A rubber wiper closes each end of a carriage that runs in a U-shaped rail, and it needs a stiff core, 4,000 a year. From the screw's axis, the rubber's body is 43.2 wide, plus tongues into the rail's side grooves, and reaches from z -13.6 to 8.5; it must cover the core's outer edge all round and also form a ring about the 10 mm screw, moulded in one shot. The core lies on a plastic cap and is held by M2.5 screws at y ±12.7, z 1.5, whose grip must not suffer as the rubber creeps. They also clamp the steel eyes of two ball retainers between core and cap. A grease fitting with a 2.9 shank, barbs of 3.15 on it and a 3.4 shoulder passes at y -7, z 6. In a crash the stage's end stop strikes the core with up to 3.9 kN.

Screws that clamp on rubber work loose. So the plate has the wiper's full thickness, 1.52, and heads and cap meet on steel. It also spreads the blow of the end stop over the cap.

It is 41.4 x 20.3, which leaves the rubber a rim of 0.9. The hole round the screw is 12.6, and a 3 mm slit runs from it to the upper edge. Through the slit the rubber of ring and rim is one piece and fills from one charge.

Seven keyholes of 2.4 break through the lower edge and the sides. Should the bond fail, they hold the rubber in the plate's plane only. Their walls are straight, so along the screw, where the lips drag, nothing but the bond keeps it on. That must change: a 90° countersink to 3.2 in each keyhole, 0.4 deep from the cap's side, lets the rubber hook behind the steel, and the cap backs it the other way. The model doesn't have it yet. A 3.3 notch in the upper edge passes the shank of the grease fitting but not its shoulder.

The plate is flat, with no bends, so it is cut from DC01 sheet, then black-phosphated for the bond.

The model, in OpenSCAD:

```openscad
// Seal plate. The steel core of an end seal. Origin: on the screw's axis, in the face that lies on the cap.
// X and Y are the brief's y and z; Z runs along the screw, away from the cap.

$fn = 96;
eps = 0.01;

AXIS_Z = 22.5; // screw axis above the base
CLEAR_2_5 = 2.7; // clearance hole
RAIL_INSIDE = 44; // between the walls
FLOOR_T = 8.5;
SCREW_D = 10;
DECK_Z = 8.5;
CAP_SCREWS = [[-12.7, 1.5], [12.7, 1.5]];
NIPPLE_AT = [-7, 6];
// the plate has the seal's whole thickness, so that the cap screws clamp steel
SEAL_T = 1.52;
SEAL_RIM = 0.9;
// room round the rubber's body; the web joins its rim to the ring on the screw
SEAL_GAP = 0.4;
SEAL_CORNER = 1.2;
SEAL_WEB = 3;
// keyholes in the plate's lower edge and sides hold the rubber in the plate's plane
SEAL_KEY_D = 2.4;
SEAL_KEY_IN = 0.9;
SEAL_KEY_Y = [-12, 0, 12];
SEAL_KEY_Z = [-8.5, 4.5];
SEAL_BOTTOM = FLOOR_T - AXIS_Z + SEAL_GAP;
SEAL_PLATE = [RAIL_INSIDE - 2 * (SEAL_GAP + SEAL_RIM), DECK_Z - SEAL_BOTTOM - 2 * SEAL_RIM];
SEAL_PLATE_Z = (DECK_Z + SEAL_BOTTOM) / 2;
NIPPLE_NOTCH = 3.3;

function both_sides(points) = [for (side = [-1, 1], p = points) [side * p[0], p[1]]];

SEAL_KEYS = concat(
    [for (y = SEAL_KEY_Y) [y, SEAL_PLATE_Z - SEAL_PLATE[1] / 2 + SEAL_KEY_IN]],
    both_sides([for (z = SEAL_KEY_Z) [SEAL_PLATE[0] / 2 - SEAL_KEY_IN, z]])
);

module rounded_rectangle(size, r) {
    offset(r = r)
        square([size[0] - 2 * r, size[1] - 2 * r], center = true);
}

// In the upper edge of a seal plate; the mould keeps it free of rubber.
module nipple_notch() {
    translate(NIPPLE_AT)
        hull()
            for (y = [0, NIPPLE_NOTCH])
                translate([0, y])
                    circle(d = NIPPLE_NOTCH);
}

module holes(points, d) {
    for (p = points)
        translate(p)
            circle(d = d);
}

module plate() {
    linear_extrude(height = SEAL_T)
        difference() {
            translate([0, SEAL_PLATE_Z])
                rounded_rectangle(SEAL_PLATE, SEAL_CORNER);
            nipple_notch();
            circle(r = SCREW_D / 2 + SEAL_GAP + SEAL_RIM);
            translate([-SEAL_WEB / 2, 0])
                square([SEAL_WEB, DECK_Z + eps]);
            holes(CAP_SCREWS, CLEAR_2_5);
            holes(SEAL_KEYS, SEAL_KEY_D);
        }
}

plate();
```
